- Job: the outer bearing of a drone's elevator, inside the stabiliser, beyond the elevator's end.
- Datum: axis of the stabiliser's spar; x outward from the edge of the elevator's cut-out, y aft.
- Spar: 8 mm tube, ends at x 9. The part is glued to it.
- Elevator tube: 5 mm, at y 46, also ends at x 9; turns ±20° in the part with a few newtons.
- Skins, inside: leading edge at y -36.9, trailing edge at y 83.4 at x 0; -36.5 and 82.6 at x 10. Half thickness in % of chord: 3.8 at 10%, 4.6 at 20%, 4.9 at 30%, 4.8 at 40%, 4.4 at 50%, 3.8 at 60%, 3.0 at 70%, then straight to nothing.
- Tape lies behind the leading edge for 12.5 mm along each skin. Foam is poured in later and must get past.
- Two per aircraft, 200 a year.

At the elevator's axis the stabiliser is only about 7.4 mm thick inside, and a 5 mm tube has to turn there. That leaves about 1 mm of wall above and below the bore. Sintered PA12 can be made that thin, follows the tapered section, and serves as the bearing itself: a few newtons on 5 × 9 mm are less than 0.1 MPa.

The rib is 11 mm wide, so both tubes end just inside it. The elevator's bore is 5.3 mm, for a free fit. The spar's is 8.15 mm, which leaves a film of glue.

The elevator's bore is shut at its outer end. The tube is already in it when the foam is poured, so with an open bore foam could run into the 0.15 mm gap round the tube and lock the elevator. The bore therefore ends at x 10: 1 mm of PA12 shuts the foam out, and the tube keeps 1 mm of room at its end.

The outline lies 0.05 mm inside the skins. It starts 12 mm behind the leading edge, which lets the tape run through and the foam flow past into the tip. At the rear it stops at 90% of the chord, before the section runs out to a knife edge. The wedge left between the skins behind it, about 2.3 mm high at the rib, must be filled with glue as they are closed, or foam could run through it to the elevator's end.

The model, in CadQuery:

```python
"""Stabiliser end rib, drawn at its place in the stabiliser: the brief's datum lies at x 420, y 1484."""

import math
import cadquery as cq

SLIP = 0.15  # play of a bonded tube or tab
NOSE_CUT = 12
FOIL_STATIONS = (0, 1.25, 2.5, 5, 10, 20, 30, 40, 50, 60, 70)
TAIL_FOIL = (0, 1.5, 2.1, 2.9, 3.8, 4.6, 4.9, 4.8, 4.4, 3.8, 3.0)
STAB_X = 555
STAB_ROOT, STAB_TIP = (1432, 1603), (1452, 1556)
STAB_SPAR = (8, 6, -429, 429, 1484, 0)
ELEVATOR_X = (39, 418)
ELEVATOR_Y = 1530
ELEVATOR_TUBE = (5, 3, -429, 429, ELEVATOR_Y, 0)
ELEVATOR_GAP = (0.8, 2)


def fair(knots, values):
    """The fair curve (a natural spline) through values at knots, as a function."""
    h = [b - a for a, b in zip(knots, knots[1:])]
    rate = [(b - a) / step for a, b, step in zip(values, values[1:], h)]
    upper, rest = [0.0], [0.0]
    for k in range(1, len(h)):
        pivot = 2 * (h[k - 1] + h[k]) - h[k - 1] * upper[-1]
        rest.append((6 * (rate[k] - rate[k - 1]) - h[k - 1] * rest[-1]) / pivot)
        upper.append(h[k] / pivot)
    bend = [0.0]
    for u, r in zip(upper[::-1], rest[::-1]):
        bend = [r - u * bend[0], *bend]

    def at(s):
        k = sum(knot <= s for knot in knots[1:-1])
        t = (s - knots[k]) / h[k]
        return (1 - t) * values[k] + t * values[k + 1] - h[k] ** 2 / 6 * t * (1 - t) * ((2 - t) * bend[k] + (1 + t) * bend[k + 1])
    return at


def between(a, b, t):
    return tuple(u + (v - u) * t for u, v in zip(a, b))


def foil_side(foil, edges, grow):
    """(y, z) along the upper side of a section from nose to tail, grown by so much. It stops short of the trailing edge."""
    lead, trail = edges
    chord, flat = trail - lead, FOIL_STATIONS[-1]
    knots = [*FOIL_STATIONS, flat + 10, flat + 20, 100]
    line = fair([math.sqrt(s) for s in knots], [*foil, *(foil[-1] * (100 - s) / (100 - flat) for s in knots[-3:])])
    points = []
    for root in (k / 2 for k in range(20)):
        dy, dz = 2 * root, (line(root + 0.01) - line(root - 0.01)) / 0.02
        size = math.hypot(dy, dz)
        points.append((lead + chord * root ** 2 / 100 - grow * dz / size, chord * line(root) / 100 + grow * dy / size))
    return points


def stab_edges(x):
    return between(STAB_ROOT, STAB_TIP, abs(x) / STAB_X)


def stab_wire(x, grow):
    """The stabiliser's whole section at x."""
    upper = foil_side(TAIL_FOIL, stab_edges(x), grow)
    lower = [(y, -z) for y, z in upper]
    steps = list(range(len(upper)))
    return (
        cq.Workplane("YZ", origin=(x, 0, 0))
        .spline(upper[::-1], parameters=steps)
        .spline(lower, parameters=steps)
        .close()
        .val()
    )


def tube_seat(tube, x0, x1, play=SLIP):
    return cq.Workplane("YZ", origin=(x0, tube[4], tube[5])).circle((tube[0] + play) / 2).extrude(x1 - x0)


FOAM_WALL = 1  # shuts the elevator's bore at its outer end, so that no foam gets to the tube
STAB_END_RIB_X = (ELEVATOR_X[1] + ELEVATOR_GAP[1], STAB_SPAR[3] + 1 + FOAM_WALL)

x0, x1 = STAB_END_RIB_X
front = stab_edges(x1)[0] + NOSE_CUT
behind_nose = cq.Workplane(origin=(0, front, 0)).box(STAB_X, STAB_ROOT[1] - front, 40, centered=(False, False, True))

result = (
    cq.Workplane(obj=cq.Solid.makeLoft([stab_wire(x, -0.05) for x in (x0, x1)], True))
    .intersect(behind_nose)
    .cut(tube_seat(STAB_SPAR, x0, x1))
    .cut(tube_seat(ELEVATOR_TUBE, x0, x1 - FOAM_WALL, 0.3))
)
```
